A small gearmotor drives a lead screw inside a finger's bracket, and this piece joins the motor to the bracket. Datum: the bracket's end face, z inward.

The bracket is 12 mm wide. It has an M10.5 × 0.5 thread, 3.8 deep, followed by a 10 mm reamed bore. The stainless screw's head is 7.96 across and lies from z 1.2 to 4.5, where its thrust bearing begins. It turns at up to 1,900 rpm and has to be held central. The slot in its end must take 1.6 mm of the motor's tang, whose tip stands 4.3 from the motor's face. The motor's nose has a 6 mm pilot, 0.6 high, then M5 × 0.5 up to 2.5.

Motor torque stays under 0.05 N m. A knock on the finger can push the screw's head toward the motor with 490 N, which the motor must not feel. Make 2,000 a year; greased, indoors.

The tang's reach sets the motor's face 1.5 mm outside the bracket, so the flange is 1.5 mm thick. It seats on the bracket's end, and tightening it against that face locks the 2 mm long M10.5 thread.

Inside, a cup with an 8 mm bore guides the screw's head with 0.04 mm of play. Its floor lies 0.1 mm from the head. In a knock the head lands on this floor, outside the motor's nose, and the force goes through the outer thread into the bracket: 490 N / (π × 10 × 2 × 0.6) = 13 MPa, counting 0.6 of the thread's length as metal. The nose ends 0.1 mm short of the floor and stays unloaded.

Phosphor bronze runs well against the stainless head. The piece is turned, with both threads, the cup and the 9.98 mm outer journal cut in one chucking and the motor's pilot then in soft jaws, so motor and screw share an axis. Two flats, 11 mm apart on the 11.8 mm flange, take a thin spanner.

The part in CadQuery (millimetres):

```python
"""Motor adapter. z = 0 is the motor's face, 1.5 mm outside the bracket's end face; z points into the bracket."""

import cadquery as cq

SLIDES = 0.02
NOSE_D = 5
NOSE_PILOT = (6, 0.6)
FINE_PITCH = 0.5
THRUST = {"Finger": (5, 10, 4), "Thumb": (3, 8, 3.5)}  # thrust ball bearings F5-10M and F3-8M: bore, outside, height; they bear 830 and 590 N at rest
ADAPTER_D = THRUST["Finger"][1]
ADAPTER_FLOOR = 2.6
SCREW_HEAD = 8
HEAD_END = 6
ADAPTER_THREAD_D, ADAPTER_THREAD, ADAPTER_FLANGE, ADAPTER_FLATS = ADAPTER_D + FINE_PITCH, (2.8, 4.8), (11.8, 1.5), 11  # the flange's diameter and thickness
FINE_RELIEF = 0.7  # what a relief takes off a fine thread's diameter
ADAPTER_END = HEAD_END - 0.2

# flange, thread relief, thread and plain end, chamfered at both ends
part = (
    cq.Workplane("XY")
    .circle(ADAPTER_FLANGE[0] / 2)
    .extrude(ADAPTER_FLANGE[1])
    .faces(">Z")
    .workplane()
    .circle((ADAPTER_THREAD_D - FINE_RELIEF) / 2)
    .extrude(ADAPTER_THREAD[0] - ADAPTER_FLANGE[1])
    .faces(">Z")
    .workplane()
    .circle(ADAPTER_THREAD_D / 2)
    .extrude(ADAPTER_THREAD[1] - ADAPTER_THREAD[0])
    .faces(">Z")
    .workplane()
    .circle((ADAPTER_D - SLIDES) / 2)
    .extrude(ADAPTER_END - ADAPTER_THREAD[1])
    .faces("<Z or >Z")
    .edges()
    .chamfer(0.2)
)

# flats on the flange
part = part.intersect(cq.Workplane("XY").box(ADAPTER_FLATS, 20, HEAD_END, centered=(True, True, False)))

# screw head's bore, nose thread and nose pilot
result = (
    part.faces(">Z")
    .workplane(origin=(0, 0, 0))
    .hole(SCREW_HEAD, ADAPTER_END - ADAPTER_FLOOR)
    .faces("<Z")
    .workplane(origin=(0, 0, 0))
    .hole(NOSE_D)
    .faces("<Z")
    .workplane(origin=(0, 0, 0))
    .hole(NOSE_PILOT[0], NOSE_PILOT[1] + 0.1)
)
```
